Each rotor arm of a heavy quadcopter plugs into the hub between two aluminium plates. Design the piece that holds it. Distances run from the hub's centre along the arm.

- Plates: 2 mm thick, 40 mm apart. They should act together as one beam.
- Arm: carbon tube with an insulating glass outer ply, 29.95 mm outside, 1.5 mm wall, midway between the plates. Its inner end is at 133 mm, and a vertical 4 mm pin hole crosses it at 150 mm.
- Rotor at 757 mm, peak thrust 200 N upwards.
- Space: from 133 to 278 mm, and 70 mm wide. In it, at 219 mm, the head of a leg's M8 screw lies on the lower plate under the tube, 14 mm wide and 4.4 mm high.
- The tube must come out for repair, go back to the same length and angle, and sit without play. Point loads would crush it.
- Outdoors; aluminium in contact with carbon corrodes.
- 160 a year, with low weight.

Thrust tries to lever the tube out of the hub, so the distance between supports matters more than contact length. Two rings, each 10 mm thick and 112 mm apart, sit at 150 and 262 mm. The outer one carries 200 x 607 / 112 = 1080 N, which is 3.6 MPa on the tube.

The piece is milled from 6061-T6. Both 30 mm seats are bored in one pass through the solid block, so they line up. A 3.5 mm web on one side joins the rings over the full 40 mm height and ties the plates together in shear. The rest is cut away.

A 2.5 mm slit opens each ring on the other side. Bolts through both plates close it, so the clamp needs no screws of its own. Five M4 holes, two at each ring and one in the web, hold socket and plates.

The pin goes through the inner ring, where the tube's bending is least. The tube's glass ply separates aluminium from carbon. Anodising, also in the bores, backs it up, but alone it would be scratched through. The steel pin still touches both, so it must be set in sealant to keep water out.

CAD program (OpenSCAD, mm):

```openscad
// Arm socket. The origin lies on the tube's axis, 206 mm from the hub's centre; x points outwards along the arm and z is square to the plates.

$fn = 96;
eps = 0.01;

SIDES = [-1, 1];

function mirrored(x, y) = [for (b = SIDES, a = SIDES) [a * x, b * y]];

CLEAR_4 = 4.5;
SPRING_PIN = 4; // ISO 8752
TUBE_D = 30;
CLAMP_W = 52;
CLAMP_H = 40;
CLAMP_T = 10;
CLAMP_BOLT = 20.5;
CLAMP_SLIT = 2.5;
// two clamp rings on a web that joins the hub plates into a beam
SOCKET_SPAN = 112;
SOCKET_WEB = 3.5;
SOCKET_BOLTS = concat(mirrored(SOCKET_SPAN / 2, CLAMP_BOLT), [[0, -CLAMP_BOLT]]);
SOCKET_PIN = [-SOCKET_SPAN / 2, 0]; // sets the arm's length

function unit(v) = v / norm(v);

// The arc of radius r that rounds corner p between its neighbours a and b
function corner_arc(a, p, b, r) =
    let (
        u = unit(a - p),
        v = unit(b - p),
        h = acos(u * v) / 2,
        c = p + unit(u + v) * r / sin(h),
        t = p + u * r / tan(h) - c,
        start = atan2(t[1], t[0]),
        sweep = sign(cross(v, u)) * (180 - 2 * h),
        n = ceil($fn * abs(sweep) / 360)
    )
    [for (i = [0:n]) c + r * [cos(start + sweep * i / n), sin(start + sweep * i / n)]];

// Each corner is [x, y, radius]
module rounded_outline(corners) {
    n = len(corners);
    xy = [for (c = corners) [c[0], c[1]]];
    polygon([
        for (i = [0:n - 1])
            each corner_arc(xy[(i + n - 1) % n], xy[i], xy[(i + 1) % n], corners[i][2])
    ]);
}

module drill(diameter, depth, places) {
    for (p = places)
        translate(p)
            cylinder(d = diameter, h = depth + 2 * eps, center = true);
}

module lead_in(diameter, size = 0.5) {
    translate([0, 0, -size - eps])
        cylinder(r1 = diameter / 2 - eps, r2 = diameter / 2 + size + eps, h = size + 2 * eps);
}

module arm_socket() {
    end = (SOCKET_SPAN + CLAMP_T) / 2;
    ring = (SOCKET_SPAN - CLAMP_T) / 2;
    side = CLAMP_W / 2;
    web = SOCKET_WEB - CLAMP_W / 2;
    half = [
        [end, -side, 2],
        [end, side, 2],
        [ring, side, 1],
        [ring, web, 7],
        [12, web, 7],
        [5, -TUBE_D / 2 - 0.6, 2]
    ];
    other_half = [for (i = [len(half) - 1:-1:0]) [-half[i][0], half[i][1], half[i][2]]];

    difference() {
        linear_extrude(height = CLAMP_H, center = true)
            rounded_outline(concat(half, other_half));
        rotate([0, 90, 0])
            drill(TUBE_D, 2 * end, [[0, 0, 0]]);
        translate([end, 0, 0])
            rotate([0, 90, 0])
                lead_in(TUBE_D);
        translate([-end - eps, 0, -CLAMP_SLIT / 2])
            cube([2 * (end + eps), side + eps, CLAMP_SLIT]);
        drill(CLEAR_4, CLAMP_H, SOCKET_BOLTS);
        drill(SPRING_PIN, CLAMP_H, [SOCKET_PIN]);
    }
}

arm_socket();
```
